- Removable outer panel low on a truck's side, in front of a steel ballast block. It also carries an indicator lamp.
- Positions: forward from the truck's rear face, up from the floor.
- Opening: from 19 to 790 forward. The lower border is at 128 up, but at 168 up behind 175 forward. A door begins at 670 up.
- The ballast's face lies 3 mm inside the truck's outer skin line. It has M6 threads at 210 and 646 forward, 517 up, and at 190 and 682 forward, 190 up. Behind 300 forward the ballast ends at 570 up, which leaves room for the lamp's lead and screw ends.
- Lamp: centred 170 forward, 608 up; a lead through its middle and M3 screws 50 to each side.
- The panel must come off with simple tools and look flush.
- 40 a year, left and right together.

Flush means that the panel fills the 3 mm between ballast and skin line, so it is 3.04 mm S235 sheet. The ballast backs nearly all of it, which is why it needs no folds or ribs: a flat laser-cut blank is enough.

The outline follows the stepped border with 1 mm of gap at the bottom, front and rear, and ends 2 mm below the door. Four 7.5 mm holes give the M6 fasteners 0.75 mm of play all round, enough for a welded chassis.

The lamp gets a 14 mm hole for its lead. Its two M3 screws hold in the sheet itself, with six turns of thread. With no fold and no countersink, the blank has no inside or outside, and the same one fits left and right.

CAD program (CadQuery, mm):

```python
"""Side cover."""

import cadquery as cq

T3 = 3.04
T19 = 19.05
TOP = 668
BODY_X = -790
SILL = 128
SILL_STEP = (-175, 168)
COVER_SCREWS = [(-682, 190), (-190, 190)]
COVER_KNOBS = [(-646, 517), (-210, 517)]
SIDE_LAMP = (-170, 608)
LAMP_SCREW = 50


def through(body, points, d):
    """Holes right through, reaching both ways from the points."""
    return body.pushPoints(points).circle(d / 2).extrude(T3, both=True, combine="cut")


cover = (
    cq.Workplane("XZ")
    .polyline([
        (BODY_X + 1, SILL + 1),
        (SILL_STEP[0] - 1, SILL + 1),
        (SILL_STEP[0] - 1, SILL_STEP[1] + 1),
        (-T19 - 1, SILL_STEP[1] + 1),
        (-T19 - 1, TOP),
        (BODY_X + 1, TOP),
    ])
    .close()
    .extrude(T3 / 2, both=True)
)
cover = through(cover, COVER_KNOBS + COVER_SCREWS, 7.5)
cover = through(cover, [SIDE_LAMP], 14)
cover = through(cover, [(SIDE_LAMP[0] + s * LAMP_SCREW, SIDE_LAMP[1]) for s in (-1, 1)], 3)

result = cover
```
